Design the impeller that sucks a small racing robot onto its track. It must hold about 330 Pa at 24,000 rpm against some 100 mm² of leakage, and survive 30,000 rpm. It turns anticlockwise seen from above.

Heights count from the top face of a flat, fixed inlet ring, 33 mm across with a 16 mm bore. Air enters upward through it and leaves sideways between four posts, whose inner faces stand 17.2 mm from the axis.

The motor hangs above. Its rotor is 18 mm across, and its flat lower face lies at 7.7 mm. A 1.5 mm shaft projects 1.8 mm down from it. Two M2 threads, 5 mm apart about the shaft, go 2 mm deep, with the stator not far behind them. Peak motor torque is 12 mN m.

We build 200 robots a year, with one impeller in each.

At 30 mm diameter the tip runs at 38 m/s at 24,000 rpm, so ρu² is 1,700 Pa. The required 330 Pa is a fifth of that, within reach of backward-leaning blades. There are seven, 1.2 mm thick, at 45 degrees inlet and 22 degrees outlet.

The wheel is half open. A conical disc covers the blades, and the fixed ring closes them below at a 0.5 mm gap. Just ahead of the blades, the passage is π x 15 x 4.9 = 231 mm², a little more than the ring's 201 mm² bore.

Sintered PA12 forms the blades under the disc without supports. At 30,000 rpm the rim's hoop stress is about 1,000 x 47² = 2.2 MPa, which is low for nylon. The wheel is balanced after printing.

The 1.55 mm centre hole is drilled out in a jig, true to the rim, and fits the shaft. The hub is 2.5 mm thick, so M2 x 4 screws enter the rotor by 1.5 mm and stay short of the stator.

The model, in build123d:

```python
"""Impeller. Half open: a conical disc above, backward-leaning blades below; z = 0 is the blades' lower edge. It turns anticlockwise from above."""

import math
from build123d import *

M2_CLEAR = 2.2
LAMINATE = 1.6
DECK = LAMINATE
RING_T = 0.5
BRIDGE_H = 19.0
BRIDGE_T = 2.0
BELL_SCREW_PITCH = 5.0
FAN_BASE_Z = DECK + BRIDGE_H - BRIDGE_T
FAN_BASE_H = 2.3
BELL_H = 6.2
BELL_GAP = 0.3
BELL_Z = FAN_BASE_Z - FAN_BASE_H - BELL_GAP - BELL_H
IMPELLER_D, IMPELLER_GAP, BLADE_TIP_H, DISC_T, DISC_LAND = 30.0, 0.5, 3.4, 0.9, 1.5
IMPELLER_Z = DECK + RING_T + IMPELLER_GAP
IMPELLER_H = BELL_Z - IMPELLER_Z
IMPELLER_HUB_D, IMPELLER_HUB_T, IMPELLER_SHOULDER, IMPELLER_BORE = 11.0, 2.5, 0.6, 1.55
BLADES, BLADE_T, BLADE_ROOT_D, BLADE_IN, BLADE_OUT = 7, 1.2, 15.0, 45.0, 22.0  # blade angles


def polar(radius, degrees):
    return radius * math.cos(math.radians(degrees)), radius * math.sin(math.radians(degrees))


r_in, r_out, hub_r = BLADE_ROOT_D / 2, IMPELLER_D / 2, IMPELLER_HUB_D / 2
cos_in, cos_out = math.cos(math.radians(BLADE_IN)), math.cos(math.radians(BLADE_OUT))
camber_r = (r_out ** 2 - r_in ** 2) / (2 * (r_out * cos_out - r_in * cos_in))
centre_r = math.sqrt(r_in ** 2 + camber_r ** 2 - 2 * r_in * camber_r * cos_in)
on_camber = lambda r: polar(r, math.degrees(math.acos((r ** 2 + centre_r ** 2 - camber_r ** 2) / (2 * r * centre_r))))
hub_z, top_z = IMPELLER_H - IMPELLER_HUB_T, IMPELLER_H - IMPELLER_SHOULDER
with BuildPart() as impeller:
    with BuildSketch():
        with BuildLine(mode=Mode.PRIVATE) as camber:
            ThreePointArc(on_camber(r_in), on_camber((r_in + r_out) / 2), on_camber(r_out - BLADE_T / 2 - 0.1))
        with PolarLocations(0, BLADES):
            SlotArc(camber.edges()[0], BLADE_T)
    extrude(amount=IMPELLER_H, dir=(0, 0, 1))
    with BuildSketch(Plane.XZ):
        Polygon((hub_r, hub_z + DISC_T / 2), (r_out, BLADE_TIP_H + DISC_T / 2), (r_out, IMPELLER_H), (hub_r, IMPELLER_H), align=None)
    revolve(axis=Axis.Z, mode=Mode.SUBTRACT)
    with BuildSketch(Plane.XZ):
        Polygon((0, hub_z), (hub_r, hub_z), (r_out - DISC_LAND, BLADE_TIP_H), (r_out, BLADE_TIP_H), (r_out, BLADE_TIP_H + DISC_T),
                (hub_r + IMPELLER_SHOULDER, top_z), (hub_r, IMPELLER_H), (0, IMPELLER_H), align=None)
    revolve(axis=Axis.Z)
    with BuildSketch():
        Circle(IMPELLER_BORE / 2)
        with PolarLocations(BELL_SCREW_PITCH / 2, 2):
            Circle(M2_CLEAR / 2)
    extrude(amount=IMPELLER_H, mode=Mode.SUBTRACT)

result = impeller.part
```
